Front housing of a rotary switch: it fixes the switch to the panel, guides the driver on the knob's shaft and stops everything that turns.

Datum: shaft axis and inside of the panel; x right, y down, z back, in mm.
- Panel: 12 hole, and 3.5 × 12 tapping screws through 1.2 sheet at y ±15.
- Room: y −24.2 to 22.8, x ±22.4; the panel's folds have an inside radius of 1.2.
- Driver: 11 hub; two arms along x, 46° wide, radius 18.4, z 2.6–5.6. It must stop 35° either side of mid-travel.
- Star wheel: arms 56° wide, same radius, z 12.8–15.8. It must stop at 30°.
- The next housing meets this one at z 16, with 6 mm spigots 1.2 long at (−17.6, 18.1) and (17.6, −18.1). 3.5 tapping screws come through them, to z 1.6.
- Loads: 3 N m by hand on the driver; blows of 0.2 J from the star wheel.
- 3,000 a year.

One pair of blocks can stop both wheels: 30° plus half of 56° is 58°, and so is 35° plus half of 46°. The housing therefore has a block above and another below the shaft, with faces at 58° from the horizontal, through its whole depth. A hand's 3 N m lands on two arms at about 16 mm: 3,000 / (2 × 16) = 94 N a block.

Each block is hollow, with 2 mm walls round the boss of a panel screw, so the load goes straight to the screw and there is no thick plastic to sink. I mould it in flame-retardant nylon with 30% glass, as a tray open to the rear.

The tray is 44 × 45 mm with a 2.4 mm floor, whose 11.2 mm hole bears the driver's hub. It comes within 0.3 mm of the room's lower edge, so the floor's rim has a 0.8 mm chamfer to clear the fold. Corner bosses have 2.9 mm pilot holes for the long screws and 6.1 mm recesses for the spigots.

The model, in FreeCAD:

```python
"""Drive housing."""

import FreeCAD as App
import Part
from FreeCAD import Vector
from math import cos, radians, sin, tan

DRAFT = 0.6  # degrees, on moulded walls
PLAY, RUN = 0.1, 0.2  # of fixed fits; of moulded running fits and over powder coat
SWITCH_SCREW_Z = 15
HUB = 11
TRAY = (44, 45)
TRAY_R = 4.6
WALL = 2
FLOOR = 2.4
TRAY_EDGE = 0.8  # chamfer that clears the panel's folds
DRIVE_DEEP = 16
TIES = [(-17.6, 18.1), (17.6, -18.1)]
TIE_BOSS = 8.2
SPIGOT = 6
SPIGOT_H = 1.2
PILOT = 2.9
ARM_R = 18.4
STOP_R = 13.5
STOP_ANGLE = 58
SLACK = 0.6  # by which the stop faces run out past the arms' tips

WALL_H = DRIVE_DEEP - FLOOR
LEAN = WALL_H * tan(radians(DRAFT))  # what the draft takes off each wall face at the top

UP = Vector(0, 0, 1)


def tray_outline(z, inset=0):
    x, y = TRAY[0] / 2 - TRAY_R, TRAY[1] / 2 - TRAY_R
    centres = [(x, y), (-x, y), (-x, -y), (x, -y)]
    arcs = [
        Part.makeCircle(TRAY_R - inset, Vector(cx, cy, z), UP, 90 * i, 90 * i + 90)
        for i, (cx, cy) in enumerate(centres)
    ]
    edges = []
    for arc, following in zip(arcs, arcs[1:] + arcs[:1]):
        side = Part.makeLine(arc.Vertexes[-1].Point, following.Vertexes[0].Point)
        edges += [arc, side]
    return Part.Wire(edges)


def block_outline(z, inset=0):
    points = [Vector(x, y, z) for x, y in block]
    corners = []
    for before, at, after in zip(points[-1:] + points[:-1], points, points[1:] + points[:1]):
        n1 = UP.cross(at - before).normalize()
        n2 = UP.cross(after - at).normalize()
        corners.append(at + (n1 + n2) * (inset / (1 + n1.dot(n2))))
    return Part.makePolygon(corners + corners[:1])


def loft(bottom, top):
    return Part.makeLoft([bottom, top], True, True)


def mirrored_pair(shape):
    return [shape, shape.mirror(Vector(0, 0, 0), Vector(0, 1, 0))]


def cones(points, z, r1, r2, height):
    return [Part.makeCone(r1, r2, height, Vector(x, y, z)) for x, y in points]


def cored_holes(points, d, height):
    return cones(points, 0, d / 2, d / 2 + height * radians(DRAFT), height)


def both(x, y):
    return [(x, -y), (x, y)]


# Bears the driver and takes the panel screws; two hollow blocks stop the arms of driver and star wheel
near, far = [
    (r * cos(radians(STOP_ANGLE)), r * sin(radians(STOP_ANGLE)))
    for r in (STOP_R, ARM_R + SLACK)
]
block = [
    near,
    far,
    (far[0], TRAY[1] / 2),
    (-far[0], TRAY[1] / 2),
    (-far[0], far[1]),
    (-near[0], near[1]),
]

floor = Part.Face(tray_outline(0)).extrude(Vector(0, 0, FLOOR))
floor = floor.makeChamfer(
    TRAY_EDGE, [edge for edge in floor.Edges if edge.CenterOfMass.z < 1e-6]
)
floor = floor.cut(Part.makeCylinder((HUB + RUN) / 2, FLOOR))

blocks = mirrored_pair(loft(block_outline(FLOOR), block_outline(DRIVE_DEEP, LEAN)))

# The hollows are drawn at the top, and narrow towards the floor
cavity = loft(
    tray_outline(FLOOR, WALL), tray_outline(DRIVE_DEEP, WALL - LEAN)
).cut(blocks)
pockets = mirrored_pair(
    loft(block_outline(FLOOR, WALL), block_outline(DRIVE_DEEP, WALL - LEAN))
)

post_r = SWITCH_SCREW_Z - near[1] + PLAY
walls = (
    loft(tray_outline(FLOOR), tray_outline(DRIVE_DEEP, LEAN))
    .cut(cavity)
    .cut(pockets)
    .fuse(
        cones(both(0, SWITCH_SCREW_Z), FLOOR, post_r, post_r - LEAN, WALL_H)
        + cones(TIES, FLOOR, TIE_BOSS / 2, TIE_BOSS / 2 - LEAN, WALL_H)
    )
)

# The next housing's spigots sit in the corner bosses
seat_h = SPIGOT_H + 2 * PLAY
seats = [
    Part.makeCylinder((SPIGOT + PLAY) / 2, seat_h, Vector(x, y, DRIVE_DEEP - seat_h))
    for x, y in TIES
]

housing = (
    floor.fuse(walls)
    .removeSplitter()
    .cut(cored_holes(both(0, SWITCH_SCREW_Z) + TIES, PILOT, DRIVE_DEEP))
    .cut(seats)
    .removeSplitter()
)

result = housing
Part.show(result)
```
